A gripper's bracket is clamped to this rail and can be slid along it by hand. The rail joins a customer's tooling frame of 25 mm square section with 6 mm slots, whose connectors may come from any side. Two M5 slot nuts sit 15 mm apart in one slot. Each is 10.6 mm wide and 3.6 mm deep under the slot's lips, with a neck 5.8 mm wide and 1.5 mm high between them and 0.8 mm chamfers along its bottom edges, and the outer ends of the pair are 44 mm apart. The bracket lies flat on the face above, and each screw pulls with about 4 kN. The nuts need at least 110 mm of travel between two end caps, each held by four pegs, 3.6 mm across their corners, on an 18 mm square about the centre. The rail may be up to 200 mm long. We need 1,500 a year for moulding shops.

The section is constant and has undercut slots, so it is extruded in 6063-T6, sawn and anodised. All four sides get the same slot, since connectors may come from any of them.

The mouth is 6.2 mm wide, 0.2 mm clear of the nut's neck on each side. The lips are 2 mm thick, more than the neck's 1.5 mm, so the neck stays below the surface and the bracket can seat. Nut and bracket then squeeze the lips between them instead of bending them. Behind the lips the room is 5.5 mm deep: 11.4 mm wide for the first 3.3 mm, then narrowing at 45° to 7 mm at the floor. The nut's chamfers clear these slopes by 0.9 mm in depth, which lets the nut slide freely.

Diagonal webs 2.1 mm thick tie the corners to a core with a 5 mm hole. The four corner holes are 3.3 mm, so the caps' pegs press in with 0.3 mm of crush. A length of 174 mm less the nuts' 44 mm leaves 130 mm of travel.

The part in FreeCAD (millimetres):

```python
"""Profile, drawn standing on end: its length runs along z from 0, and the section's centre is at x = y = 0."""

import FreeCAD as App
import Part
from FreeCAD import Vector
from math import cos, radians, sin, tan

RAIL = 25
RAIL_LENGTH = 174
RAIL_R = 1.5
SLOT_MOUTH = 6.2
SLOT_LIP = 2
SLOT_ROOM, SLOT_WALL, SLOT_DEPTH = 11.4, 3.3, 7.5
CORE_HOLE, CORNER_HOLE, CORNER_PITCH = 5, 3.3, 18


def turned(x, y, angle):
    """A point turned about the origin; it repeats one side's outline on all four."""
    a = radians(angle)
    return x * cos(a) - y * sin(a), x * sin(a) + y * cos(a)


def rounded(outline):
    """Closed wire through the corners (x, y, radius), each rounded with its radius."""
    points = [Vector(x, y, 0) for x, y, _ in outline]
    arcs = []
    for i, (_, _, r) in enumerate(outline):
        p = points[i]
        u = (points[i - 1] - p).normalize()
        v = (points[(i + 1) % len(points)] - p).normalize()
        half_angle = u.getAngle(v) / 2
        reach = r / tan(half_angle)
        middle = p + (u + v).normalize() * (r / sin(half_angle) - r)
        arcs.append((p + u * reach, middle, p + v * reach))
    edges = []
    for i, (start, middle, end) in enumerate(arcs):
        edges.append(Part.LineSegment(arcs[i - 1][2], start).toShape())
        edges.append(Part.Arc(start, middle, end).toShape())
    return Part.Wire(edges)


def rail_outline():
    """Corners (x, y, radius) of the profile's section."""
    top, mouth, room = RAIL / 2, SLOT_MOUTH / 2, SLOT_ROOM / 2
    lip, knee, floor = top - SLOT_LIP, top - SLOT_LIP - SLOT_WALL, top - SLOT_DEPTH
    half = [(mouth, top, 0.5), (mouth, lip, 0.4), (room, lip, 0.4), (room, knee, 0.5), (room - knee + floor, floor, 0.5)]
    side = [(top, top, RAIL_R), *half, *[(-x, y, r) for x, y, r in reversed(half)]]
    return [(*turned(x, y, angle), r) for angle in (0, 90, 180, 270) for x, y, r in side]


outline = rail_outline()
section = Part.Face(rounded(outline))
rail = section.extrude(Vector(0, 0, RAIL_LENGTH))

holes = [Part.makeCylinder(CORE_HOLE / 2, RAIL_LENGTH)]
for x in (-CORNER_PITCH / 2, CORNER_PITCH / 2):
    for y in (-CORNER_PITCH / 2, CORNER_PITCH / 2):
        holes.append(Part.makeCylinder(CORNER_HOLE / 2, RAIL_LENGTH, Vector(x, y, 0)))
rail = rail.cut(holes)

result = rail
Part.show(result)
```
